Each year 40,000 of these join a drone's 22 mm arm tube to its folding hinge, a 4 mm cross pin between cheeks 26 mm apart; the tube's axis runs 19 mm above the pin. In flight the arm points 8° upward and thrust, 9.5 N m about the pin, presses the part against an upright wall 10 mm inboard of it, while a latch that turns about an upright axis 17 mm inboard must catch it from outside, 34.5 to 39.5 mm above the pin, on a cone that is 12.4 mm in radius at 32.5 mm and narrows upward by 9°. Folded 98° down, the arm rests on a pad 24 mm wide, whose face stands 4.5 mm inboard of the pin and 10 to 18 mm below it, and three wires in a rubber bush for a 13 mm hole pass into the tube.

The hinge moment decides the shape. The end face is cut 8° off square, so it lies flat on the wall; bearing about 24 mm above the pin, it takes 9.5 / 0.024 = 400 N. A crest on top gives the latch its conical face.

Glass-filled nylon suits a part that combines socket, hinge and catch, and 40,000 a year pay for a mould with slides. It parts through the tube's axis. One core forms the socket, 36.5 mm deep, which gives about 2,500 mm² of bond. Rivet holes 19 mm out from the pin clock the tube and back up the bond.

Pockets from below leave three lugs on the pin, roughly 2.5 to 3 mm thick, instead of a solid block that would sink. A rib closes the heel, whose flat underside is 18 mm long, so rib and lugs land over the pad's full height when folded. The 13 mm hole in the socket's floor holds the wire bush.

The part in CadQuery (millimetres):

```python
"""Arm root. The origin lies on the pin's axis, midway between the cheeks; x runs outward along the tube, which is drawn level. In flight the part is turned 8° up about the pin."""

import math
import cadquery as cq

DRAFT = 1
DEEP_DRAFT = 0.6
LEAD_IN = 0.3
RIVET_HOLE, RIVET_PAD, RIVET_SEAT = 3.3, 7.5, 13.2
GAP = 36
TOP_T = 2
PIVOT_UP = 5.5
DIHEDRAL = 8
TUBE_D = 22
TUBE_UP = 19
SOCKET_D = 25.6
GLUE_GAP = 0.05
SIN, COS = math.sin(math.radians(DIHEDRAL)), math.cos(math.radians(DIHEDRAL))
PIVOT_HOLE = 4.1
LUG_R = 4.5
ROOT_W, ROOT_MOUTH, ROOT_FLOOR, ROOT_CHIN, ROOT_WALL, ROOT_RIVET, WIRE_HOLE = 26, 33, -3.5, 5.5, 2.8, 19, 13
HEEL_L, GUSSET_PANEL, PANEL_DEPTH = 18, [(8, -2), (17, -2), (30.5, 7), (30.5, 9), (8, 9)], 0.5
CREST_X, CREST, CREST_TOP = -2, (5, 10), 39.5  # the catch for the latch
CATCH_R = 12.4
CATCH_LEAN = DIHEDRAL + DRAFT
STOP_X = -10
BRACKET_TOP = GAP - PIVOT_UP
LATCH_X = -17
LATCH_H = 18
LATCH_ARCH = 7
ENDS = (-1, 1)


def lean(height, angle=DRAFT):
    return abs(height) * math.tan(math.radians(angle))


def socket_section(diameter, floor, mouth):
    """Half section, about x, of a moulded seat in which a tube is bonded: drafted, with a lead-in."""
    r = diameter / 2 + GLUE_GAP
    wide = r + lean(mouth - floor, DEEP_DRAFT)
    return [(floor, r), (mouth - LEAD_IN, wide), (mouth, wide + LEAD_IN), (mouth, 0)]


def socket_bore(floor, mouth):
    """Half section of the seat for an arm tube, with the wire hole in its floor."""
    behind = floor - 6
    wire_hole = [(behind, 0), (behind, WIRE_HOLE / 2 - 0.2), (floor, WIRE_HOLE / 2)]
    return wire_hole + socket_section(TUBE_D, floor, mouth)


def gusset_panel(side):
    """The sunk panel in one side of the root's gusset."""
    panel = cq.Sketch().polygon(GUSSET_PANEL + GUSSET_PANEL[:1]).vertices().fillet(0.8)
    y = side * (ROOT_W / 2 - lean(TUBE_UP) - PANEL_DEPTH)
    return cq.Workplane("XZ", origin=(0, y, 0)).placeSketch(panel).extrude(-side * ROOT_W)


def catch_cone(low, high):
    """About the latch's axis, with z from the level 32.5 mm above the pin."""
    r_low, r_high = [CATCH_R - z * math.tan(math.radians(CATCH_LEAN)) for z in (low, high)]
    return (
        cq.Workplane("XZ")
        .polyline([(0, low), (-r_low, low), (-r_high, high), (0, high)])
        .close()
        .revolve(360, (0, 0), (0, 1))
    )


top = TUBE_UP + SOCKET_D / 2
back = (STOP_X + TUBE_UP * SIN) / COS  # in flight the end lies flat on the upright wall

root = (
    cq.Workplane("XZ")
    .moveTo(0, -LUG_R)
    .lineTo(HEEL_L, -LUG_R)
    .lineTo(ROOT_MOUTH, ROOT_CHIN)
    .lineTo(ROOT_MOUTH, TUBE_UP)
    .lineTo(back, TUBE_UP)
    .lineTo(-LUG_R, 0)
    .threePointArc((-LUG_R * math.sqrt(0.5), -LUG_R * math.sqrt(0.5)), (0, -LUG_R))
    .close()
    .extrude(ROOT_W / 2, both=True)
)
sides = (
    cq.Workplane("YZ")
    .polyline([(side * (ROOT_W / 2 - lean(TUBE_UP - z)), z) for side, z in ((1, -TUBE_UP), (1, TUBE_UP), (-1, TUBE_UP), (-1, -TUBE_UP))])
    .close()
    .extrude(2 * ROOT_MOUTH, both=True)
)
root = root.intersect(sides)

# pockets leave three lugs, and a rib across the heel
pocket = ROOT_W / 2 - 1.5 * ROOT_WALL
for start, end in ((-ROOT_MOUTH, HEEL_L - (ROOT_WALL - 0.4)), (HEEL_L, ROOT_MOUTH - ROOT_WALL)):
    root = root.cut(
        cq.Workplane("XY", origin=((start + end) / 2, 0, -LUG_R))
        .rarray(1, pocket + ROOT_WALL - 0.4, 1, 2)
        .rect(end - start, pocket)
        .extrude(TUBE_UP + LUG_R, taper=DEEP_DRAFT)
    )
for side in ENDS:
    root = root.cut(gusset_panel(side))

socket = (
    cq.Workplane(cq.Plane(origin=(back, 0, TUBE_UP), xDir=(0, 0, -1), normal=(1, 0, 0)))
    .circle(SOCKET_D / 2)
    .extrude(ROOT_MOUTH - back)
)
end_cut = (
    cq.Workplane("XZ")
    .polyline([(back, TUBE_UP), ((STOP_X + (top + 1) * SIN) / COS, top + 1), (back - 2, top + 1), (back - 2, 0), (-LUG_R, 0)])
    .close()
    .extrude(ROOT_W, both=True)
)
root = root.union(socket).cut(end_cut)

latch_cone = (
    catch_cone(-LATCH_ARCH, LATCH_H)
    .translate((LATCH_X, 0, BRACKET_TOP + TOP_T))
    .rotate((0, 0, 0), (0, 1, 0), DIHEDRAL)
)
crest = (
    cq.Workplane("XY", origin=(CREST_X, 0, top - 1.5))
    .placeSketch(cq.Sketch().rect(*CREST).vertices().fillet(0.8))
    .extrude(CREST_TOP - (top - 1.5), taper=DRAFT)
    .intersect(latch_cone)
)
root = root.union(crest)

rivet = cq.Workplane("XZ", origin=(ROOT_RIVET, 0, TUBE_UP))
root = root.union(rivet.circle(RIVET_PAD / 2).extrude(RIVET_SEAT, both=True))
root = root.cut(rivet.circle(RIVET_HOLE / 2).extrude(2 * RIVET_SEAT, both=True))

bore = (
    cq.Workplane("XY", origin=(0, 0, TUBE_UP))
    .polyline(socket_bore(ROOT_FLOOR, ROOT_MOUTH))
    .close()
    .revolve(360, (0, 0), (1, 0))
)
pivot = cq.Workplane("XZ").circle(PIVOT_HOLE / 2).extrude(ROOT_W, both=True)

result = root.cut(bore).cut(pivot)
```
